We need 120,000 propellers a year for a small indoor quadcopter, turning anticlockwise seen from above. Each pushes straight onto a plain 0.8 mm steel shaft that stands 4.3 mm out of a 7 mm motor can. Take the can's top face as datum. The propeller runs in a duct of 33 mm bore, from 2.5 mm below the datum to 3.5 mm above; fixed struts below reach up to 0.3 mm under the datum.

It must lift 9 gf at 27,000 rpm and about 18 gf at 38,000 rpm, where the motor gives 1 mN m. Top speed is 40,000 rpm. It will hit walls and curtains, and live in dry and damp rooms. Owners replace it themselves, without glue or screws, and it must not rub on the can.

Little room and a lot of thrust call for much blade area: four blades on a 31 mm diameter, up to 6.8 mm wide, with 1 mm of air to the duct. Their angle falls from 33° at 6 mm radius to about 18° at the tip, as the blade moves faster there.

I injection mould it in PA6, which flows into thin blades and bends in a knock. The blades are 0.55 mm thick, bevelled to 0.2 mm at the edges. At 40,000 rpm a blade of 0.04 g pulls with about 7 N on 2.2 mm² at its root, only some 3 MPa.

The hub is 7 mm wide and hollowed from below, to avoid a thick lump round the 3.2 mm boss. The bore is blind, 0.82 mm wide and 3.8 mm deep, so it stops on the shaft's tip with 0.5 mm left above the can. Three crush ribs, 0.7 mm across, do the gripping. At an estimated 35 N they hold 35 × 0.4 = 14 mN m when new, ample against 1 mN m even after the nylon relaxes.

The model, in CadQuery:

```python
"""Propeller CCW. z = 0 is the hub's underside, 0.5 mm above the can's top face; +z points up."""

import math
import cadquery as cq

DRAFT = 1
PROP_D = 31
BLADES = 4
BLADE = [(3, 4.2, 42), (6, 6.0, 33), (9, 6.8, 26), (12.5, 6.6, 21), (16, 5.4, 17)]
BLADE_T = 0.55
BLADE_BEVEL = 0.7
BLADE_EDGE = 0.2
CAMBER = 0.05
HUB_D = 7
HUB_H = 4.8
HUB_WALL = 1
HUB_BOSS = 3.2
SHAFT_D = 0.8
HUB_BORE = SHAFT_D + 0.02  # it keeps the hub square, and its blind end stops it on the shaft's tip
HUB_DEPTH = HUB_H - HUB_WALL
HUB_GRIP = SHAFT_D - 0.1  # between three crush ribs along the bore
HUB_RIB = (0.1, 3.4)  # radius, length
HUB_LEAD = 0.3
BLADE_Z = 2.1


def blade_point(row, along, off, hand):
    """A point of a blade's section: along the chord from -0.5 (trailing) to 0.5 (leading), off the camber line."""
    radius, chord, angle = row
    u, v = along * chord, CAMBER * chord * (1 - 4 * along ** 2)
    c, s = math.cos(math.radians(angle)), math.sin(math.radians(angle))
    return cq.Vector(radius, hand * (u * c - v * s), BLADE_Z + u * s + v * c + off / c)


def blade_section(row, hand):
    """A cambered plate, bevelled on both sides toward its leading and its trailing edge."""
    full = 0.5 - BLADE_BEVEL / row[1]
    edges = []
    for side in (1, -1):
        middle = [blade_point(row, side * along, side * BLADE_T / 2, hand) for along in (-full, 0, full)]
        start, end = (blade_point(row, side * along, side * BLADE_EDGE / 2, hand) for along in (-0.5, 0.5))
        edges += [cq.Edge.makeLine(start, middle[0]), cq.Edge.makeThreePointArc(*middle),
                  cq.Edge.makeLine(middle[-1], end),
                  cq.Edge.makeLine(end, blade_point(row, side * 0.5, -side * BLADE_EDGE / 2, hand))]
    return cq.Wire.assembleEdges(edges)


def make_propeller_ccw():
    tip = cq.Workplane("XY").circle(PROP_D / 2).extrude(HUB_H, both=True).rotate((0, 0, 0), (0, 0, 1), 45)
    blade = cq.Workplane(obj=cq.Solid.makeLoft([blade_section(row, 1) for row in BLADE])).intersect(tip)

    propeller = (
        cq.Workplane("XY")
        .circle(HUB_D / 2)
        .extrude(HUB_H)
        .edges(">Z")
        .fillet(0.6)
        .rotate((0, 0, 0), (0, 0, 1), 45)
    )
    for i in range(BLADES):
        propeller = propeller.union(blade.rotate((0, 0, 0), (0, 0, 1), i * 360 / BLADES))

    boss = cq.Workplane("XY").circle(HUB_BOSS / 2).extrude(HUB_H - HUB_WALL, taper=-DRAFT)
    pocket = cq.Workplane("XY").circle(HUB_D / 2 - HUB_WALL).extrude(HUB_H - HUB_WALL, taper=DRAFT).cut(boss)
    bore = cq.Workplane("XY").circle(HUB_BORE / 2).extrude(HUB_DEPTH)
    propeller = propeller.cut(pocket).cut(bore)

    radius, length = HUB_RIB
    rib_z = HUB_DEPTH - length
    ribs = (
        cq.Workplane("XY", origin=(0, 0, rib_z))
        .polarArray(HUB_GRIP / 2 + radius, 0, 360, 3)
        .circle(radius)
        .extrude(length)
    )
    # lead-in to the ribs
    rib_lead = cq.Solid.makeCone(HUB_BORE / 2 - 0.005, HUB_GRIP / 2 - 0.02, HUB_LEAD, pnt=cq.Vector(0, 0, rib_z))
    # lead-in for the shaft
    shaft_lead = cq.Solid.makeCone(HUB_BORE / 2 + HUB_LEAD, HUB_BORE / 2, HUB_LEAD)
    return propeller.union(ribs).cut(cq.Workplane(obj=rib_lead)).cut(cq.Workplane(obj=shaft_lead))


result = make_propeller_ccw()
```
